A camera turret hangs below the nose of an unmanned aircraft, and one level plate must carry it. Measure from the turret's vertical axis and the plate's underside.
- Turret collar: 178 mm across, pressed against the underside, held by four M3 screws from below on a 164 mm circle at 45°. There is no access from above once the nose is closed.
- The turret's connector rises through the plate, centred 57 mm aft, 24 × 12 mm.
- The plate fits the plastic lower shell, whose inside is a rounded nose about 280 mm wide at the rear and 240 mm long. It ends at a bulkhead 108 mm aft of the axis. At the plate's height this has a window 243 mm wide, with about 20 mm of wall left at each side.
- A plywood post for the airspeed probe, 44 × 6 mm, stands on it 105 mm ahead.
- Load: 2.4 kg at 3.8 g, or 90 N.
- Temperature rise 30 K. 60 a year.

With no access from above, the threads have to stay in the plate. Self-clinching nuts do that, and they need sheet metal that is soft enough to flow, so I choose 2 mm 5052 aluminium. The laser cuts the outline and the holes, and the four 4.2 mm nut holes are reamed.

A 146 mm opening lets the connector through and leaves a ring 16 mm wide under the collar, narrowed to 9 mm at the front window. At 90 N each screw takes about 22 N, so the plate is governed by stiffness.

The front edge follows the shell, and I bond it there, which spreads the turret's weight without brackets. The bulkhead takes glue only over the last 20 mm at each end, and the rear edge hangs free across its window. Each rear screw then pulls on a section 28 × 2 mm beside the opening, 38 mm ahead of it: 22.5 × 38 / (28 × 2² / 6) = 46 MPa, against a yield of about 190 MPa, so the plate holds. Two windows at the rear and one behind the probe's post take out metal.

The weak point is heat. Across 280 mm, ASA outgrows aluminium by 280 × 72e-6 × 30 = 0.6 mm, which the shell and glue must take up. That bond needs heat cycling before release.

CAD program (CadQuery, mm):

```python
"""Nose deck.

y points aft, and the turret's axis stands at x = 0, y = -675; z = 0 is the middle of the sheet, 1 mm above its underside.
"""

import math
from functools import cache
import cadquery as cq

GLUE = 0.1
PLY = 3
DECK = 2
CLINCH = {3: (4.2, 6.3, 1.5), 4: (5.4, 7.9, 2)}  # self-clinching nuts: hole, body, height
WING_Z = 410
LE_Y, TE_Y, TE_SWEEP = -140, 412, 12.5  # straight leading edge; trailing edge at the root
ROOT_X = 460
TIP_X = 1645
ROOT_RECESS = 8
STATIONS = (0.08, 0.3, 0.6, 0.85)  # shares of the chord at which the heights of a section are given
WING_UP, WING_DOWN = (0.057, 0.084, 0.068, 0.031), (0.026, 0.035, 0.025, 0.009)
BODY_ROWS = (  # x, leading edge, trailing edge (None: on the wing's line), heights, depths
    (0, -830, 670, (66, 138, 104, 62), (58, 142, 138, 52)),
    (30, -821, 640, (67, 135, 104, 62), (62, 141, 139, 54)),
    (60, -790, 535, (70, 127, 103, 62), (68, 135, 139, 61)),
    (90, -738, None, (72, 114, 95, 53), (72, 127, 131, 55)),
    (120, -658, None, (67, 94, 80, 36), (70, 109, 109, 35)),
    (150, -545, None, (54, 72, 62, 25), (53, 80, 76, 17)),
    (185, -402, None, (41, 59, 48, 21), (28, 47, 34, 9)),
    (230, -275, None, (36, 53, 43, 19), (18, 27, 19, 6)),
    (285, -193, None, (34, 51, 41, 18), (16, 22, 15, 5)),
    (345, -148, None, (33, 49, 40, 18), (15, 21, 15, 5)),
)
PITOT_POST_Y = -780
BULKHEADS = {"Nose": -565, "Front": -400, "Middle": -98, "Rear": 166}
CENTRE_RIBS = (225, ROOT_X - ROOT_RECESS - PLY / 2)
TURRET_Y = -675
TURRET_Z = 248
COLLAR_SCREW_R = 82
COLLAR_TOP = 141


def trailing(x):
    return TE_Y - (abs(x) - ROOT_X) * math.tan(math.radians(TE_SWEEP))


def foil(x, front, back, up, down):
    return (x, front, back, *((back - front) * h for h in up + down))


def wing_row(x):
    return foil(x, LE_Y, trailing(x), WING_UP, WING_DOWN)


HALF_BODY = [*((x, front, back or trailing(x), *up, *down) for x, front, back, up, down in BODY_ROWS), *(wing_row(ROOT_X + dx) for dx in (-55, 0, 55))]
BODY = tuple([(-row[0], *row[1:]) for row in HALF_BODY[:0:-1]] + HALF_BODY)
WING = (wing_row(ROOT_X), wing_row(TIP_X))


@cache
def faired(rows, k):
    """The row at the running number k of a table, on a fair curve from its first row to its last."""
    rows = [[2 * a - b for a, b in zip(rows[0], rows[1])], *rows, [2 * a - b for a, b in zip(rows[-1], rows[-2])]]
    i = max(0, min(int(k), len(rows) - 4))
    t = k - i
    shares = ((1 - t) ** 3 / 6, (3 * t ** 3 - 6 * t * t + 4) / 6, (3 * (t + t * t - t ** 3) + 1) / 6, t ** 3 / 6)
    return tuple(sum(a * b for a, b in zip(shares, column)) for column in zip(*rows[i:i + 4]))


def rise(row, side, s):
    """Height (side 1) or depth (side -1) of a section at the share s of its chord."""
    full = lambda v: math.sqrt(v) * (1 - v)
    heights = row[3:7] if side > 0 else row[7:]
    return full(s) * sum(h / full(a) * math.prod((s - b) / (a - b) for b in STATIONS if b != a) for a, h in zip(STATIONS, heights))


def solve(wrong, low, high):
    """Where the rising function wrong passes zero."""
    for _ in range(34):
        middle = (low + high) / 2
        low, high = (middle, high) if wrong(middle) < 0 else (low, middle)
    return low


@cache
def station(x):
    rows = WING if abs(x) > ROOT_X else BODY
    return rows, solve(lambda k: faired(rows, k)[0] - abs(x), -0.1, len(rows) - 0.9)


def height(x, y, side):
    """How far the inside of the skin lies above (side 1) or below (side -1) the wing plane."""
    row = faired(*station(x))
    return rise(row, side, min(max((y - row[1]) / (row[2] - row[1]), 0), 1))


def rounded(corners, radius):
    return cq.Workplane("XY", origin=(0, 0, -DECK)).polyline(corners).close().extrude(2 * DECK).edges("|Z").fillet(radius)


def window(x0, x1, y0, y1, radius):
    return rounded([(x0, y0), (x1, y0), (x1, y1), (x0, y1)], radius)


HANDS = (1, -1)  # port, starboard
NOSE_DECK_Z = TURRET_Z + COLLAR_TOP - WING_Z

back, sunk = BULKHEADS["Nose"] - PLY / 2 - GLUE, GLUE - NOSE_DECK_Z
edge = lambda x: solve(lambda y: height(x + GLUE, y - GLUE, -1) - sunk, BODY_ROWS[0][1], back + 60)
half = solve(lambda x: edge(x) - back, 0, CENTRE_RIBS[0])
line = [(x, edge(x)) for x in (half * math.sin(i * math.pi / 28) for i in range(15))]
rim = [*[(-x, y) for x, y in line[:0:-1]], *line]

deck = (
    cq.Workplane("XY")
    .spline(rim)
    .close()
    .center(0, TURRET_Y)
    .circle(73)
    .polarArray(COLLAR_SCREW_R, 45, 360, 4)
    .circle(CLINCH[3][0] / 2)
    .extrude(DECK / 2, both=True)
)
for hand in HANDS:
    deck = deck.cut(rounded([(hand * x, y) for x, y in ((36, back - 10), (124, back - 10), (98, back - 88), (72, back - 44))], 8))
deck = deck.cut(window(-28, 28, PITOT_POST_Y + 7, TURRET_Y - 82, 6))

result = deck
```
